- Stores six stylus sets on the back wall of a measuring machine's work bay, within the operator's reach.
- Each set hangs by a change plate: 82 mm wide, 84 mm high, 8 mm thick. A groove 3.5 mm wide runs round its edge and leaves a neck 79 mm square. It slides in and out by hand, horizontally, square to the wall.
- A set weighs about 0.3 kg (estimate), so 3 N.
- Wall: M5 threads 38 mm from its left edge, 1409 and 1924 mm above the floor.
- Room: a smaller rack starts 83 mm from the wall's left edge, and the tailstock arm travels past at 214 mm. The wall ends 2013 mm above the floor.
- One per machine, 40 a year, in a dry room at 20 °C.

The change plates already have a groove, so the rack only has to be a sheet edge that fits it. I use 3 mm S355, laser cut, folded once and painted. Bare, it leaves 0.5 mm of play in the 3.5 mm groove, and about 0.3 mm with 0.08 mm of paint on each face; 4 mm sheet would not go in.

One leg, 38 mm wide, is screwed to the wall. The other stands out 99 mm and has six slots, open at the front. Each is 80 mm high for the 79 mm neck, so a plate slides in easily and rests on the lower edge. The slots are 80 mm deep, which takes the whole neck.

The steel fingers above and below the slots end 1.3 to 1.9 m above the floor, where square front corners could cut a hand or a face. These corners are rounded to 3 mm, and all cut edges are deburred before the rack is painted.

A pitch of 104 mm leaves 20 mm between neighbouring plates for fingers, and makes the rack 620 mm tall.

The weakest finger that carries a set is the lowest, 10.5 mm high. A set's 3 N acts 40 mm from its root: 3 x 40 / (3 x 10.5² / 6) = 2 MPa.

The part in OpenSCAD (millimetres):

```openscad
// Stylus rack. The origin is its lower left corner on the wall, 15 mm from the
// wall's left edge and 1319 mm above the floor; x runs right, y into the wall, z up.

$fn = 96;

RACK_W = 38;
RACK_D = 99;
RACK_H = 620;
RACK_SLOT = 79;
RACK_PITCH = 104;
RACK_SLOTS = 6;
RACK_T = 3;
RACK_PLAY = 1;
FINGER_R = 3;  // front corners; all cut edges are deburred
CLEARANCE = 5.5;  // M5
eps = 0.01;

function row(count, pitch, middle = 0) =
    [for (k = [0 : count - 1]) middle + (k - (count - 1) / 2) * pitch];

RACK_SLOT_Z = row(RACK_SLOTS, RACK_PITCH, RACK_H / 2);

// A rectangle with round corners, extruded.
module slab(w, h, depth, r) {
    linear_extrude(depth)
        offset(r = r) offset(delta = -r)
            square([w, h], center = true);
}

// The area inside the bend, up to the centre of its radii.
module bend_core() {
    translate([-RACK_W, -2 * RACK_D])
        square([2 * RACK_W - 2 * RACK_T, 2 * RACK_D - 2 * RACK_T]);
}

// Sheet with an inside radius of one thickness at the corner.
module folded() {
    linear_extrude(RACK_H)
        intersection() {
            difference() {
                offset(r = 2 * RACK_T) bend_core();
                offset(r = RACK_T) bend_core();
            }
            translate([0, -RACK_D]) square([2 * RACK_W, 2 * RACK_D]);
        }
}

// A hole through the leg that is screwed to the wall.
module wall_hole(d, x, z) {
    translate([x, eps, z])
        rotate([90, 0, 0])
            cylinder(d = d, h = RACK_T + 2 * eps);
}

// What a finger's front corner loses to its radius. Z is the height of the
// finger's edge; side is 1 for its upper edge and -1 for its lower one.
module finger_corner(z, side) {
    translate([0, FINGER_R - RACK_D, z - side * FINGER_R])
        rotate([90, 0, 90])
            linear_extrude(RACK_W + eps)
                difference() {
                    translate([-FINGER_R - eps, min(0, side * (FINGER_R + eps))])
                        square(FINGER_R + eps);
                    circle(FINGER_R);
                }
}

module rack() {
    difference() {
        folded();

        for (z = RACK_SLOT_Z)
            translate([0, -RACK_D, z + RACK_PLAY / 2])
                rotate([90, 0, 90])
                    slab(2 * RACK_SLOT + 2, RACK_SLOT + RACK_PLAY, RACK_W + eps, 2);

        finger_corner(0, -1);
        finger_corner(RACK_H, 1);
        for (z = RACK_SLOT_Z) {
            finger_corner(z - RACK_SLOT / 2, 1);
            finger_corner(z + RACK_SLOT / 2 + RACK_PLAY, -1);
        }

        for (z = [348, 439])
            wall_hole(6, 23, z);

        for (z = [90, RACK_H - 15])
            wall_hole(CLEARANCE, 23, z);
    }
}

rack();
```
